- Drive wheel body for an 8 kg robotic mower; it carries a soft tread and is turned by a gearmotor.
- Datum: the wheel's inner face, on the axle; distances run outward.
- Shaft: 12 mm with two flats 10 apart, from a shoulder at 4 to its end at about 26; an M8 thread follows, for a nut on a 16 mm washer.
- Tread: TPE, 44 wide, 200 over its lugs, 173 inside; it must not creep sideways.
- Cap: a 165.6 mm skirt whose foot rests at 33, with a snap bead 0.8 proud at 35.5. It must come off for service.
- Torque 2.5 N m rated, 4.5 peak; up to 80 N on one wheel.
- Wet grass, mud, fertiliser.
- 40,000 a year.

At 4.5 N m the flats are the critical spot. The hub is 22 mm long, which keeps the pressure at the flats' edges near 30 MPa, within what PP-GF30 bears. The material also ignores water and fertiliser, and it injection moulds in one piece.

A 3.5 mm web joins the hub to a rim that is about 3 mm thick there and thins to 2 at its outer edge. Ten ribs behind the web run the full way from hub to rim and carry the side loads. The rim's outside is crowned by 0.3 mm. That slope, about 0.8°, lets the mould open but is too flat to key the tread against creeping. The bond has to hold it, so the TPE moulded over the rim must be a grade that bonds to polypropylene.

Ten short ribs in front stop the cap at 33. Five catches in the rim hold its bead by about 0.5 mm. Windows through the web let the core form the catches without slides, and later let a screwdriver push the cap off from behind. A 45° lead-in helps the hub onto the shaft.

The part in CadQuery (millimetres):

```python
"""Wheel."""

import math
import cadquery as cq


def tan(degrees):
    return math.tan(math.radians(degrees))


SHUT_OFF = 3.5  # lean of the faces on which the halves of a mould shut
THIN_FILLET = 1.2
WHEEL_W = 44
RIM_R = 86.5
WEB_Z, WEB_T, HUB_Z, HUB_D, WHEEL_RIBS = 26, 3.5, 4, 17.4, 10  # the web's outer face and the hub's inner end
CAP_R = 82.8
CAP_FOOT = 33
CAP_BEAD_Z = 35.5
CATCHES = 5
CATCH_R = CAP_R + 0.25
CATCH_ANGLE = 8
CATCH_WINDOW_W = 14
SHAFT_D, SHAFT_FLATS = 12, 10


def rib(a, b, root, tip, t=1.6):
    """A drafted rib along x from a to b, t thick at its tip."""
    grow = abs(tip - root) * tan(0.6)
    return (
        cq.Workplane("XY", origin=((a + b) / 2, 0, root))
        .rect(b - a + 2 * grow, t + 2 * grow)
        .workplane(offset=tip - root)
        .rect(b - a, t)
        .loft(ruled=True)
    )


def lathe(profile, angle=360):
    """The solid that a profile of (r, z) sweeps about z."""
    return cq.Workplane("XZ").polyline(profile).close().revolve(angle, (0, 0, 0), (0, 1, 0))


def rim_outline():
    """The rim's outside, crowned in the middle; the fall to each edge is its draft."""
    return [(RIM_R - 0.3, 0), (RIM_R, WHEEL_W / 2), (RIM_R - 0.3, WHEEL_W)]


def sector(profile, angle):
    """A profile of (r, z), swept through an angle that lies evenly about +x."""
    return lathe(profile, angle).rotate((0, 0, 0), (0, 0, 1), -angle / 2)


def at_catches(solid):
    """A copy at each catch of the cap."""
    return [solid.rotate((0, 0, 0), (0, 0, 1), 360 * k / CATCHES + 180 / WHEEL_RIBS) for k in range(CATCHES)]


def catch_windows():
    """Tapered fingers of the core reach through the web to form each catch's ramp; a screwdriver pushes the cap off the same way."""
    tip = CAP_BEAD_Z + 1.1
    reach = lathe([(0, -1), (CAP_R + 1.65, -1), (CAP_R + 1.25, CAP_BEAD_Z - 0.5), (CATCH_R - 0.4, tip), (0, tip)])
    height = tip + 3
    grow = height * tan(SHUT_OFF)
    bottom = cq.Sketch().rect(16 + 2 * grow, CATCH_WINDOW_W + 2 * grow).vertices().fillet(1.5 + grow)
    top = cq.Sketch().rect(16, CATCH_WINDOW_W).vertices().fillet(1.5)
    finger = (
        cq.Workplane("XY")
        .placeSketch(bottom, top.moved(cq.Location(cq.Vector(0, 0, height))))
        .loft(ruled=True)
        .translate((CAP_R + 2, 0, -2))
    )
    return at_catches(reach.intersect(finger, clean=True))


inner, web = CAP_R + 0.9, WEB_Z - WEB_T
catch = [(inner + 1, CAP_BEAD_Z - 1), (CATCH_R, CAP_BEAD_Z), (CATCH_R, CAP_BEAD_Z + 1.6), (inner + 1, CAP_BEAD_Z + 5.5)]

wheel = lathe([
    (0, HUB_Z), (HUB_D / 2, HUB_Z), (HUB_D / 2 + 0.3, web), (inner - 0.4, web), (inner, 0),
    *rim_outline(),
    (inner + 0.5, WHEEL_W), (inner, WEB_Z), (0, WEB_Z),
])

web_rib = rib(HUB_D / 2 - 1, inner + 1, web + 1, HUB_Z + 3, 1.8)
cap_rib = rib(CAP_R - 5, inner + 1, WEB_Z - 1, CAP_FOOT, 1.8)  # the cap stops on these
for ribs in (web_rib, cap_rib):
    for k in range(WHEEL_RIBS):
        wheel = wheel.union(ribs.rotate((0, 0, 0), (0, 0, 1), 360 * k / WHEEL_RIBS))

# the corners on both faces of the web, and the upright ones at the ends of its ribs
corner_heights = (web, WEB_Z, (HUB_Z + 3 + web) / 2)
wheel = (
    wheel.edges()
    .filter(lambda e: any(abs(e.Center().z - z) < 0.1 for z in corner_heights))
    .fillet(THIN_FILLET)
)

shaft = (
    cq.Workplane("XY")
    .circle(SHAFT_D / 2 + 0.04)
    .extrude(WHEEL_W)
    .intersect(cq.Workplane("XY").rect(SHAFT_FLATS + 0.08, 2 * SHAFT_D).extrude(WHEEL_W))
)
wheel = wheel.cut(shaft)

for solid in at_catches(sector(catch, CATCH_ANGLE)):
    wheel = wheel.union(solid)
for window in catch_windows():
    wheel = wheel.cut(window)

lead_in = cq.Solid.makeCone((SHAFT_FLATS - 1) / 2 + 0.9, (SHAFT_FLATS - 1) / 2, 0.9, cq.Vector(0, 0, HUB_Z))
wheel = wheel.cut(cq.Workplane(obj=lead_in))

result = wheel
```
